Under the shoulders of a desk robot sits the unit that turns its neck. You're designing its fixed half, which holds the servo and the neck's bearing in line. Heights are from the desk, the axis is x = y = 0.

The servo stands shaft up, its top face at z = 62 and its long end toward −y. It is 24.7 wide. M2 holes are 8.3 and 29 from the shaft, ±10.25 to the side; a cover 14 wide stands 1.5 proud from 19 onward. Its 20 disc turns in the middle. The bearing is 65 outside, from z = 73 to 80, with a rubber ring of 60 bore on top. The turning hub is 54 across from z = 67.5, with a lug 5 wide out to radius 29.6, up to 71.5, pointing to +y at rest. Stop it just past 90° each way.

The shell above offers a 72.4 bore with its roof at z = 82, and M3 threads at (±36, ±20) in faces at z = 72. Seven leads rise on the +y side. The servo stalls at 2.94 N m; a push on the screen adds 1.1 N m of tilt. 100 a year.

Servo and bearing must share one axis, so one piece holds both: a ring 72 mm across that fits the shell's bore, printed in PETG on its floor. A print isn't round enough for a bearing, so the seat is bored afterwards to 65.06 mm. The bearing rests on a shoulder about 2 mm wide. The ring ends at z = 81.5, half a millimetre below the roof, so the roof presses the rubber ring and not the cradle.

The servo hangs from a 2.4 mm floor by four M2 screws, and a slot round its raised cover keys it against turning. The floor is only a tongue on the servo's side; the rest stays open for the leads.

Two posts of 5 mm, half sunk in the wall at 104° from the lug's rest, stop it at about 94°. At stall that is some 100 N on a 29 mm lever, and the wall backs the posts. Four ears 10 mm thick carry the load into the shell.

CAD program (FreeCAD, mm):

```python
"""Pan cradle. Seats the pan bearing, and hangs the servo under it on a tongue that leaves the back open for the cables."""

import math
import FreeCAD as App
import Part
from FreeCAD import Vector

WALL = 2.4
SLIP = 0.2  # a side, where a part is pushed into a print
LEAD = 0.4  # lead-in of bores and spigots
M2_CLEAR = 2.4
M2_HEAD_ROOM = 4.6
M3_CLEAR = 3.4
BOSS_D = 9
SERVO_W = 24.7
SERVO_H = 32
SERVO_COVER_W = 14
SERVO_COVER_X = 19
SERVO_HOLES = [(x, y) for x in (8.3, 29) for y in (-10.25, 10.25)]  # on the shaft's face
DISC_D = 20
PAN_SERVO_Z, BEARING_Z, BEARING_TOP = 46, 73, 80
CRADLE_Z, CRADLE_D, CRADLE_BORE, CRADLE_EAR = PAN_SERVO_Z + SERVO_H / 2, 72, 60.8, 10
CRADLE_SCREWS = [(x, y) for x in (-36, 36) for y in (-20, 20)]
BEARING_PLAY = 0.06  # on the diameter, in the bored seat
RING_FITTED = 2
CRADLE_TOP = BEARING_TOP + RING_FITTED - 0.5
STOP_D = 5
STOP_R = 30.2
STOP_ANGLE = 104
BEARING_OD = 65  # outer diameter


def sin(degrees):
    return math.sin(math.radians(degrees))


def cos(degrees):
    return math.cos(math.radians(degrees))


def rod(d, a, b, at=((0, 0),)):
    """Cylinders from a to b along z."""
    return [Part.makeCylinder(d / 2, abs(b - a), Vector(u, v, min(a, b))) for u, v in at]


def block(x, y, z):
    """A box between two values on each axis."""
    return Part.makeBox(x[1] - x[0], y[1] - y[0], z[1] - z[0], Vector(x[0], y[0], z[0]))


def bore(d, mouth, end, at=((0, 0),), lead=LEAD):
    """Holes with a lead-in at the mouth."""
    cones = [Part.makeCone(d / 2 + lead, d / 2, lead, Vector(u, v, mouth), Vector(0, 0, end - mouth)) for u, v in at]
    return rod(d, mouth, end, at) + cones


def ear(x, y):
    """A slot-shaped ear that reaches out to a screw."""
    out = Vector(x, y, 0) * (BOSS_D / 2 / math.hypot(x, y))
    side = Vector(-out.y, out.x, 0)
    a = Vector(0.8 * x, 0.8 * y, CRADLE_Z)
    b = Vector(x, y, CRADLE_Z)
    outline = Part.Wire([
        Part.LineSegment(a - side, b - side).toShape(),
        Part.Arc(b - side, b + out, b + side).toShape(),
        Part.LineSegment(b + side, a + side).toShape(),
        Part.Arc(a + side, a - out, a - side).toShape(),
    ])
    return Part.Face(outline).extrude(Vector(0, 0, CRADLE_EAR))


holes = [(y, -x) for x, y in SERVO_HOLES]
floor = (CRADLE_Z, CRADLE_Z + WALL)

cradle = rod(CRADLE_D, CRADLE_Z, CRADLE_TOP)[0]
cradle = cradle.makeChamfer(LEAD, [e for e in cradle.Edges if e.CenterOfMass.z > CRADLE_TOP - 0.01])
cradle = cradle.fuse([ear(x, y) for x, y in CRADLE_SCREWS]).removeSplitter()
cradle = cradle.cut(rod(CRADLE_BORE, CRADLE_Z + WALL, CRADLE_TOP))

opening = rod(CRADLE_BORE, *floor)[0]
opening = opening.cut(block((-SERVO_W / 2 - 1.5, SERVO_W / 2 + 1.5), (-5 - CRADLE_D, -5), floor))
opening = opening.cut(block((-CRADLE_D / 2, CRADLE_D / 2), (-SERVO_COVER_X - CRADLE_D, -SERVO_COVER_X), floor))
opening = opening.fuse(rod(DISC_D + 1.2, *floor)).removeSplitter()
cradle = cradle.cut(opening)
cradle = cradle.cut(block((-SERVO_COVER_W / 2 - SLIP, SERVO_COVER_W / 2 + SLIP), (-CRADLE_D, -SERVO_COVER_X + SLIP), floor))  # keys the servo by its gear cover
cradle = cradle.removeSplitter()

cradle = cradle.fuse(rod(STOP_D, CRADLE_Z, BEARING_Z - 1.5, [(side * STOP_R * sin(STOP_ANGLE), STOP_R * cos(STOP_ANGLE)) for side in (-1, 1)]))  # stops for the hub's lug
cradle = cradle.removeSplitter()
for tool in bore(BEARING_OD + BEARING_PLAY, CRADLE_TOP, BEARING_Z):
    cradle = cradle.cut(tool)
cradle = cradle.cut(rod(M2_CLEAR, CRADLE_Z, CRADLE_Z + WALL, holes))
cradle = cradle.cut(rod(M2_HEAD_ROOM, CRADLE_Z + WALL, CRADLE_TOP, holes))
cradle = cradle.cut(rod(M3_CLEAR, CRADLE_Z, CRADLE_Z + CRADLE_EAR, CRADLE_SCREWS))

result = cradle.removeSplitter()
Part.show(result)
```
